- Carries one side rail of a gantry along the edge of an open bay in a trailer.
- Datum: x from the bed's front, y from the centre line, z from the top of the tongue's channels.
- Front support: a channel's top at z = 0, which crosses beneath obliquely and is under y = 545 to 600 at x = 215.
- Rear support: a cross member's upright face at x = 1,735, from z = 0 to 80.
- Gantry rail: profile 40 wide, centred at y = 560, from x = 450 to 1,450, underside at z = 8 including levelling shims. It takes M8 slot nuts below, and must shift 1 mm sideways for alignment.
- Keep y below 515 free for the moving nozzle.
- Load: 300 N at rest, three times that when towed.
- Two a year, one left and one right.

Between its supports the ledge spans about 1,480 mm. Even with all of it in the middle, 900 N gives 900 x 1.48 / 4 = 333 N m. A 50 x 50 x 5 angle keeps about 2.44 cm³ across its middle holes, so it would see 136 MPa if it bent straight down. Left free, an angle also bends sideways, which brings it to about 162 MPa, still below the 235 MPa at which mild steel yields. At rest it sags at most 1.3 mm and moves at most 0.8 mm sideways. The shims take out the steady part of the sag. Sideways, the middle screw moves only about 0.3 mm more than the outer two; setting the profile straight takes that much of the screws' 1.5 mm and leaves 1.2 mm for alignment, which needs 1 mm. The rest shifts the whole profile, and the bridge, which floats 4 mm each way on the right rail, takes that up.

An angle suits the job: the flat leg carries the profile, and the upright leg stiffens it on the bay side, 6 mm clear of the profile. It is mild steel, sawn square to 1,520 mm and welded at both supports.

Three 11 mm holes, 400 mm apart and 31 mm from the heel, let M8 screws shift 1.5 mm each way. The same three holes are repeated in the other leg. Either leg can then lie flat, so one drilled piece serves both sides.

The model, in FreeCAD:

```python
"""Ledge, drawn as the right one lies: x = 0 is its front end, at the brief's x = 215; y = 0 is its heel, at y = 529; z is the brief's."""

import FreeCAD as App
import Part
from FreeCAD import Vector

X, Y, Z = Vector(1, 0, 0), Vector(0, 1, 0), Vector(0, 0, 1)

SQ = 50
CROSS_XS = (1760, 2760, 3620)
GANTRY_X = 450
LEDGE = {"w": 50, "h": 50, "wall": 5}
LEDGE_X = 215
LEDGE_BOLT_US = (100, 500, 900)
LEDGE_ACROSS = 31
LEDGE_HOLE = 11


def holes(shape, d, points, way=Z):
    """Holes through the points along way, right through both ways."""
    depth = 300
    return shape.cut([Part.makeCylinder(d / 2, depth, Vector(*p) - way * (depth / 2), way) for p in points])


def section_of(section):
    """The outline of a stock section."""
    wall, w, h = section["wall"], section["w"], section["h"]
    points = [(0, 0), (w, 0), (w, wall), (wall, wall), (wall, h), (0, h), (0, 0)]
    return Part.Face(Part.makePolygon([Vector(0, y, z) for y, z in points]))


def saw_off(section, length):
    """A length of stock along x."""
    return section_of(section).extrude(X * length)


def make_ledge():
    ledge = saw_off(LEDGE, CROSS_XS[0] - SQ / 2 - LEDGE_X)
    ledge = holes(ledge, LEDGE_HOLE, [(GANTRY_X - LEDGE_X + u, LEDGE_ACROSS, 0) for u in LEDGE_BOLT_US])
    ledge = holes(ledge, LEDGE_HOLE, [(GANTRY_X - LEDGE_X + u, 0, LEDGE_ACROSS) for u in LEDGE_BOLT_US], Y)  # so that it serves on either side
    return ledge


result = make_ledge()
Part.show(result)
```
